Three wires of 4.2 mm pass through the middle of a robot joint and must not touch the motor shaft, which turns at up to 2,500 rpm round them. We want a sleeve that turns slowly with the joint's output and also drives its encoder.

Measured from the output end: the first 11 mm sit in a bore of 25.06 mm, against a shoulder with a 22 mm hole. At 28 to 32 mm a rubber seal for a 25 mm shaft, fixed in the spinning gear part, runs on the sleeve and holds back grease. The motor shaft's bore is 28 mm. The encoder's collet, for 25 mm, grips from 220 mm to the end at 225 mm.

The encoder takes almost no torque. Quantity: 240 a year.

The seal and the collet both call for 25 mm outside, and the motor shaft's 28 mm bore then leaves 1.5 mm of air all round. Precision tube in 304 stainless comes at that size, so the part is sawn to 225 mm, faced and chamfered. Drawn tube can be 0.1 mm over size, though, and would then not enter the 25.06 mm bore, so its outside is first ground to between 24.9 and 25 mm.

A wall of 1.5 mm gives a 22 mm bore, flush with the hole in the shoulder, so the wires meet no step. Three 4.2 mm wires need a circle of about 9 mm, which leaves them room to twist as the joint turns.

The seal's lip runs at π × 0.025 × 2,500 / 60 = 3.3 m/s. Plain 304 would score, so the tube needs hard chrome there.

Chamfers of 0.3 mm at both ends, inside and out, protect the wires' insulation. They don't protect the seal's lip during assembly: they leave an edge of 24.4 mm, and the free lip measures only 24.2 mm. The encoder end goes through the seal first, so a smooth plug must sit in that end until it is through, with a nose that widens from 22 to 25 mm. The output end is bonded in its seat.

The model, in CadQuery:

```python
"""Large wire tube."""

import cadquery as cq

# z runs along the joint's axis, from the housing's output face toward the cap.
BOARD_T = 2.4
TUBE_Z = 4
COLLET_TOP = 11

bearing = (40, 62, 12, 49)  # bore, outside, width, and the diameter between the rings
plate_t = 13
posts = (35, 17)  # under the board, and over it
tube_d = 25
tube_wall = 1.5
case_z = 67
stator_l = 60

bearing_z = case_z + 4
stator_z = bearing_z + bearing[2] + 4
case_end = stator_z + stator_l + 4
brake_z = case_end + plate_t
board_z = brake_z + posts[0]
plate_z = board_z + BOARD_T + posts[1]
tube_l = round(plate_z + COLLET_TOP - TUBE_Z)

d, bore = tube_d, tube_d - 2 * tube_wall
tube = (
    cq.Workplane("XY")
    .circle(d / 2)
    .circle(bore / 2)
    .extrude(tube_l)
    .faces("<Z or >Z")
    .edges()
    .chamfer(0.3)
)

result = tube
```
